A robot's column turns 188° each way from zero, so a fixed stop would block it too early. This loose piece slides in a curved channel in the base and passes the column's push to a buffer at either end. 300 a year.

Radii are from the column's axis, heights from the channel's floor, angles from the channel's middle:
- Channel: radii 232.85 to 303.15, greased. Its cover lies at height 33, with a slot from radius 250 to 286.
- Column finger: radii 240 to 284, heights 74 to 94, 7° to each side of its middle. It must be stopped when its middle is 8° past the channel's middle, from either direction.
- Buffers: 32 high. Their backs lie on the radial lines at ±56°; their faces are parallel to these, 59 mm nearer the middle.
- Load: 125 kN at the finger, once, in a full-speed overrun.

The piece needs a foot that fits the channel and a horn that rises through the slot. Both are milled from one block of C45, so no joint carries the blow.

The horn is 32 mm wide, which leaves 2 mm to each side of the slot, and spans 7° to each side. It ends at height 92, so the finger meets it over 18 mm. The push acts 51 mm above the foot: 125 kN x 51 mm on a section 65 long and 32 wide gives about 280 MPa. That is close to the yield of normalised C45, about 300, and is accepted for a rare event.

With finger and horn in contact, the horn's middle stands at 8 + 7 + 7 = 22°. The foot therefore reaches to the 34° line, less 59 mm for the buffer. Its ends are cut parallel to the buffers, so they meet squarely. It is 70 mm wide and 32 high, with 0.15 mm of play at each side and 1 mm under the cover.

The part in CadQuery (millimetres):

```python
"""Drag stop."""

import math
import cadquery as cq

STOCK = 3  # left on castings for machining


def both(half, middle=0):
    return middle - half, middle + half


R1_FLANGE = (97, 137)  # its two faces, behind the output face
BUFFER_W, BUFFER_T, BUFFER_H, BAR_T = 70, 45, 32, 14  # a buffer's width, the thickness of its polyurethane, its height, and the thickness of the steel bar at its back
BASE_TOP = 150
DRAG_R, HORN_W, A1_CAM_T = 268, 32, 20
DRAG_HORN = 7
DRAG_REACH = 34
TROUGH_FLOOR = BASE_TOP + STOCK
A1_CAM_Z = BASE_TOP + R1_FLANGE[0] - A1_CAM_T


def sector(inner, outer, half):
    """The outline of a piece of a ring, half degrees to each side of the x axis."""
    x, y = math.cos(math.radians(half)), math.sin(math.radians(half))
    return (
        cq.Workplane("XY")
        .moveTo(inner * x, -inner * y)
        .threePointArc((inner, 0), (inner * x, inner * y))
        .lineTo(outer * x, outer * y)
        .threePointArc((outer, 0), (outer * x, -outer * y))
        .close()
    )


# The drag stop's foot, whose ends meet the buffers squarely
foot = sector(*both(BUFFER_W / 2, DRAG_R), DRAG_REACH).extrude(BUFFER_H)
ends = (
    cq.Workplane("XY")
    .polarArray(DRAG_R, -DRAG_REACH, 2 * DRAG_REACH, 2)
    .rect(2 * BUFFER_W, 2 * (BUFFER_T + BAR_T))
    .extrude(BUFFER_H)
)

# Its horn
horn = sector(*both(HORN_W / 2, DRAG_R), DRAG_HORN).extrude(A1_CAM_Z + A1_CAM_T - TROUGH_FLOOR - 2)

result = foot.cut(ends).union(horn)
```
